The push rod behind a robot's needle platform ends in a universal joint. This part is the fork on the rod's side.

- Rod end: a lead screw 30 mm across with two flats 26 mm apart. From its shoulder stands an M22x1 tip, 6 mm long; the first 1.5 mm are undercut and the other 4.5 mm threaded. The thread has no timed start.
- The joint's cross is 19 mm wide, with 5 mm pins that stand out 4.3 mm on each side.
- The fork's pin axis must end up square to the screw's flats and stay there, since this joint also keeps the platform from rolling.
- The opposite fork fills a sphere of 15 mm radius about the pivot, and its ears reach 9 mm past the pivot. The joint swings 30° each way.
- Load: 270 N, push or pull.
- Dry running in an MRI scanner: no metal, no grease.
- Two a year.

Acetal runs dry on the pins, so the fork needs no bushings. It is turned as a 28 mm dome, then the gap and ears are milled.

The gap is 19.1 mm for the 19 mm cross, which leaves ears 4.45 mm thick. Each pin carries 135 N on 5 x 4.3 mm, about 6 MPa. The gap's floor lies 14 mm from the pivot, so the other fork's corners reach it only at about 32°, just past the 30° asked.

The M22x1 socket is 7 mm deep, with a 3 mm wall round it. Push and pull both go through the thread, with about 1 MPa.

A thread without a timed start stops at any angle. So the yoke is screwed home, turned back until its pin is square to the flats, and drilled and tapped M3 through wall and screw together. A set screw there keeps the angle.

CAD program (FreeCAD, mm):

```python
"""Screw yoke, the fork on the push rod. The origin is the joint's pivot, the pin lies along x, and the screw's shoulder is at z = 24. The yoke is screwed onto the lead screw's tip, turned back until its pin is square to the flats, and locked there."""

import math
import FreeCAD as App
import Part
from FreeCAD import Vector

GRUB_D = 3
PLUG_THREAD = 22
YOKE_D = 30
EAR_R, EAR_NECK, EAR_BLEND, EAR_GAP, FORK_D, FORK_A = 9, 14, 3.2, 19.1, 28, 14
PIN_D = 5
TIP_TAPPED, TIP_CORE = 7, 8.7  # the female thread on the screw's tip: 270 N shear it with 1.2 MPa
TIP_LOCK_Z = 3.5
SCREW_YOKE_A = 24  # from the pivot up to the screw's shoulder


def polar(radius, angle):
    return radius * math.cos(math.radians(angle)), radius * math.sin(math.radians(angle))


def ear_outline(face):
    """One ear seen along its pin, at x = -YOKE_D; it stands on the level z = face."""
    neck = EAR_NECK / 2
    blend_y = neck + EAR_BLEND
    blend_z = math.sqrt((EAR_R + EAR_BLEND) ** 2 - blend_y ** 2)
    angle = math.degrees(math.atan2(blend_z, blend_y))
    ear_y, ear_z = polar(EAR_R, angle)
    half_y, half_z = polar(EAR_BLEND, angle / 2)
    mid_y, mid_z = polar(EAR_BLEND, 45)
    top = face + YOKE_D

    def point(y, z):
        return Vector(-YOKE_D, y, z)

    def side(s):
        """The edges on one side, from the ear's round up to the top."""
        return [
            Part.Arc(point(s * ear_y, ear_z),
                     point(s * (blend_y - half_y), blend_z - half_z),
                     point(s * neck, blend_z)).toShape(),
            Part.LineSegment(point(s * neck, blend_z), point(s * neck, face - EAR_BLEND)).toShape(),
            Part.Arc(point(s * neck, face - EAR_BLEND),
                     point(s * (blend_y - mid_y), face - EAR_BLEND + mid_z),
                     point(s * blend_y, face)).toShape(),
            Part.LineSegment(point(s * blend_y, face), point(s * YOKE_D, face)).toShape(),
            Part.LineSegment(point(s * YOKE_D, face), point(s * YOKE_D, top)).toShape(),
        ]

    ear = Part.Arc(point(-ear_y, ear_z), point(0, -EAR_R), point(ear_y, ear_z)).toShape()
    lid = Part.LineSegment(point(YOKE_D, top), point(-YOKE_D, top)).toShape()
    return Part.Face(Part.Wire([ear] + side(1) + [lid] + side(-1)[::-1]))


def fork(body, face):
    """Cuts two ears on the pin along x."""
    body = body.common(ear_outline(face).extrude(Vector(2 * YOKE_D, 0, 0)))
    gap = Part.makeBox(EAR_GAP, 2 * YOKE_D, YOKE_D, Vector(-EAR_GAP / 2, -YOKE_D, face - YOKE_D))
    pin = Part.makeCylinder((PIN_D + 0.05) / 2, YOKE_D, Vector(-YOKE_D / 2, 0, 0), Vector(1, 0, 0))
    return body.cut(gap).cut(pin).removeSplitter()


r = FORK_D / 2
yoke = Part.makeCylinder(r, SCREW_YOKE_A)
yoke = yoke.fuse(Part.makeSphere(r, Vector(0, 0, 0), Vector(0, 0, 1), -90, 0, 360)).removeSplitter()
yoke = fork(yoke, FORK_A)
for diameter, depth in ((PLUG_THREAD, TIP_TAPPED), (PLUG_THREAD - 1, TIP_CORE)):
    yoke = yoke.cut(Part.makeCylinder(diameter / 2, depth, Vector(0, 0, SCREW_YOKE_A - depth)))
yoke = yoke.cut(Part.makeCylinder(GRUB_D / 2, 5, Vector(0, r, SCREW_YOKE_A - TIP_LOCK_Z), Vector(0, -1, 0)))

result = yoke.removeSplitter()
Part.show(result)
```
